A camera unit slides onto the underside of a drone from the front, by hand. Please design the fixed rail, 3,000 a year. Zero is the hull's flat underside; y runs aft from the camera's pan axis.

The hull offers 2.3 mm holes at (±5, -15) and (±5, 24), for 2 mm thread-forming screws that reach 4.4 below it. The camera's plate has its top at z -5.3. Its four hooks, 12 long at y ±20, reach in to 8.7 from the centre; their undersides are at -2.9, and their outer walls stand 11.2 out. In place, the rear hooks end at y 26.

A sprung barb on the plate, 9 wide, has its steep front face at y -26 and rises to -4.0. A 12 x 16 contact block, 4 high, sits at y 8 with its lower face at -5.15.

The unit weighs 0.35 kg and landings reach 3 g.

At 3 g the unit pulls with 0.35 × 9.81 × 3 = 10 N. A T-shaped rail takes that easily in glass-filled nylon, which also wears well under sliding hooks.

The flange is 22 mm wide and 2 mm thick, below a neck 17 mm wide and 3 mm high. Even with the whole load on one hook, 10 N at 1.35 mm bends a 12 x 2 mm strip with only 1.7 MPa.

The flange's front corners narrow by 1.5 mm a side to lead the hooks in. Square corners on the neck would still stop hooks that come in more than 8.7 - 8.5 = 0.2 mm off centre, so the neck's two front corners have a 1 mm chamfer as well; the hooks find the rail by feel from 0.2 + 1 = 1.2 mm off. Behind y 26.05 the neck widens to the flange's full width and stops the rear hooks. The barb springs into a 10 mm wide hole whose front edge leaves it 0.3 mm of play.

The neck is hollow, with 1.7 mm walls, to avoid sink marks. Four 4.2 mm bosses inside take the screws, and a window in the flange passes the contacts. The mould parts at the flange's top.

CAD program (OpenSCAD, mm):

```openscad
/* Payload rail. The hull's flat underside, the brief's zero, is at z = 176 here; z points up. */

$fn = 96;

PILOT = 1.6;
BOSS = 4.2;
CATCH_PLAY = 0.3;  // in front of the barb's steep face
BELLY_FLOOR = 176;
RAIL_UNDER = 171;
RAIL_FLANGE = 173;
RAIL_HALF = 11;
RAIL_NECK = 8.5;
RAIL_ENDS = [-30, 29];
NECK_LEAD = 1;  // chamfer on the neck's front corners, which leads the hooks in
RAIL_SCREWS = [for (x = [-5, 5], y = [-15, 24]) [x, y]];
CONTACT_Y = 8;
CONTACT_SIZE = [12, 16];
PLATE_T = 2;
HOOKS_Y = [-20, 20];
HOOK_LENGTH = 12;
TAB_BARB = -26;

eps = 0.01;
front = RAIL_ENDS[0];
back = RAIL_ENDS[1];

// A polygon that is symmetric in x, from its right half.
module both(half) {
    polygon(concat(half, [for (i = [len(half) - 1 : -1 : 0]) [-half[i][0], half[i][1]]]));
}

module rect(x0, x1, y0, y1) {
    translate([x0, y0]) square([x1 - x0, y1 - y0]);
}

module slab(z0, z1) {
    translate([0, 0, z0]) linear_extrude(z1 - z0) children();
}

// A round boss or core pin: d across, from z0 to z1.
module peg(d, z0, z1) {
    translate([0, 0, z0]) cylinder(d = d, h = z1 - z0);
}

module contact_window() {
    translate([0, CONTACT_Y]) square([CONTACT_SIZE[0] + 0.1, CONTACT_SIZE[1] + 0.1], center = true);
}

module rail() {
    difference() {
        union() {
            slab(RAIL_UNDER, RAIL_FLANGE)
                both([[RAIL_HALF - 1.5, front], [RAIL_HALF, front + 3], [RAIL_HALF, back]]);
            slab(RAIL_FLANGE - eps, BELLY_FLOOR)
                both([[RAIL_NECK - NECK_LEAD, front], [RAIL_NECK, front + NECK_LEAD], [RAIL_NECK, back]]);
            // end stop
            slab(RAIL_FLANGE - eps, BELLY_FLOOR)
                rect(-RAIL_HALF, RAIL_HALF, HOOKS_Y[1] + HOOK_LENGTH / 2 + 0.05, back);
        }
        slab(RAIL_FLANGE, BELLY_FLOOR + eps)
            rect(-RAIL_NECK + 1.7, RAIL_NECK - 1.7, front + 1.7, back - 2);
    }
}

difference() {
    union() {
        rail();
        for (p = RAIL_SCREWS)
            translate(p) peg(BOSS, RAIL_FLANGE - eps, BELLY_FLOOR);
    }
    for (p = RAIL_SCREWS)
        translate(p) peg(PILOT, RAIL_UNDER - eps, BELLY_FLOOR + eps);
    slab(RAIL_UNDER - eps, RAIL_UNDER + PLATE_T + eps) {
        contact_window();
        rect(-5, 5, TAB_BARB - CATCH_PLAY, TAB_BARB + 4.5);
    }
}
```
